- Moving top of a motion platform; a cockpit is bolted on it.
- Datum: platform centre, with three corners at 0, 120 and 240°.
- Under each corner is a joint block, 342 to 397 mm out and 136 wide. It has M8 threads at 352 and 387 mm out, 61 mm to each side, and 6 mm dowel holes on the corner's centre line at the same distances. Two legs push on each block from further in, at joint centres 292 mm out, 34 mm to each side and 27 mm below the block's top.
- The blocks must keep their exact places, as the controller works from them.
- Cockpit and driver: 220 kg, centred 300 mm above, accelerated at 4 m/s² in any direction. The cockpit is drilled to suit and uses M8 screws from above, so the top face must be flat.
- Every kilogram here is moved by the motors.
- Indoors.
- 60 a year.

All the joints lie in one plane under a flat face, so one laser-cut plate does the job with no welding to warp it. It is 8 mm S355, a triangle with blunt corners 415 mm out and 184 mm wide.

The cockpit's nine M8 threads sit three to a corner, at 403 mm and 314 mm out, close round the joint blocks. The payload then goes almost straight down into them. The legs push about 52 mm further in than the threads' mean, though, so they also tilt each corner. At worst a corner carries 1.5 kN, which makes 78 N m. Even if the cockpit adds no stiffness, that bends each of the two rims there with 45 N m, or about 105 MPa where only 40 mm of the width is left: less than a third of what S355 bears before it yields.

That lets the rims be light. The middle is open, and each 115 mm rim has four triangular holes, pointing in and out by turns. They leave edge strips of about 18 mm joined by slanting webs, which brace the rim in its own plane.

The block screws are countersunk to keep the top flat. Two dowels per block, reamed with the block in place, fix the positions that the screws can't.

Under load the plate alone doesn't keep the blocks in their exact places. Each rim is 520 mm long between its blocks and bends like a plain strip about 80 mm wide, so the worst corner would tilt by about 1° and shift its joint centres by about 1 mm. The cockpit therefore needs a stiff base frame, screwed to all nine threads. Welded from 40 x 40 x 2 mm steel tube, from corner to corner, it is some 20 times as stiff as the rims and brings the shift down to about 0.1 mm.

CAD program (build123d, mm):

```python
"""Top frame."""

import math
from build123d import *

PAIRS = (300, 60, 180)
CORNERS = (0, 120, 240)
HEAD_R = 292
METRIC = {4: (0.7, 3.3, 4.5, 9), 5: (0.8, 4.2, 5.5, 11.2), 6: (1, 5, 6.6, 13.4), 8: (1.25, 6.8, 9, 17.9)}
DOWEL_D = 6  # ISO 2338; they fix the joint centres that the controller reckons with
SWIVEL_FROM = 50
SWIVEL_ROWS = (10, 45)
SWIVEL_SCREW_Y = 61
TOP_T = 8
TOP_R, TOP_S, TOP_CORNER = 415, 92, 4
TOP_OPEN_R, TOP_OPEN_S, TOP_OPEN_CORNER = 285, 34, 8
CUT_SIDE, CUT_MIDDLE, CUT_PITCH, CUT_CORNER = 92, 229, 120, 4
COCKPIT_HOLES = ((403, 0), (314, -85), (314, 85))  # M8, at each corner


def turned(*profile):
    """A round body about z, from its half section: (diameter, z) corners."""
    with BuildPart() as part:
        with BuildSketch(Plane.XZ):
            Polygon(*[(d / 2, z) for d, z in profile], align=None)
        revolve(axis=Axis.Z)
    return part.part


def rounded(corners, radius):
    with BuildSketch() as shape:
        Polygon(*corners, align=None)
        fillet(shape.vertices(), radius)
    return shape.sketch


def countersunk(size, through):
    """A clearance hole for an ISO 10642 screw, down from z = 0."""
    clear, head = METRIC[size][2:]
    return turned((0, 0), (head, 0), (clear, (clear - head) / 2), (clear, -through), (0, -through))


def thrice(points, angles=CORNERS):
    """(outward, across) points, repeated round the platform."""
    return [tuple(Vector(r, s).rotate(Axis.Z, a))[:2] for a in angles for r, s in points]


SWIVEL_SCREWS = [(s * SWIVEL_SCREW_Y, z) for s in (-1, 1) for z in SWIVEL_ROWS]  # across, along
TOP_OUTLINE = thrice([(TOP_R, -TOP_S), (TOP_R, TOP_S)])
TOP_OPENING = thrice([(TOP_OPEN_R, -TOP_OPEN_S), (TOP_OPEN_R, TOP_OPEN_S)])
TOP_SINKS = thrice([(HEAD_R + SWIVEL_FROM + z, y) for y, z in SWIVEL_SCREWS])
TOP_DOWELS = thrice([(HEAD_R + SWIVEL_FROM + z, 0) for z in SWIVEL_ROWS])
TOP_THREADS = thrice(COCKPIT_HOLES)


def cut_out(k, rim):
    """The k-th of the four triangles in a rim; they point in and out by turns."""
    at, reach = (k - 1.5) * CUT_PITCH, (-1) ** k * CUT_SIDE * math.sqrt(3) / 4
    corners = [(CUT_MIDDLE + reach, at - CUT_SIDE / 2), (CUT_MIDDLE + reach, at + CUT_SIDE / 2), (CUT_MIDDLE - reach, at)]
    return thrice(corners[::(-1) ** k], [rim])


CUT_OUTS = [cut_out(k, rim) for rim in PAIRS for k in range(4)]

with BuildPart() as frame:
    extrude(rounded(TOP_OUTLINE, TOP_CORNER), amount=TOP_T)
    extrude(rounded(TOP_OPENING, TOP_OPEN_CORNER), amount=TOP_T, mode=Mode.SUBTRACT)
    for corners in CUT_OUTS:
        extrude(rounded(corners, CUT_CORNER), amount=TOP_T, mode=Mode.SUBTRACT)
    with Locations(*[(x, y, TOP_T) for x, y in TOP_SINKS]):
        add(countersunk(8, TOP_T), mode=Mode.SUBTRACT)
    with Locations(*TOP_DOWELS):
        Hole(DOWEL_D / 2)
    with Locations(*TOP_THREADS):
        Hole(8 / 2)

result = frame.part
```
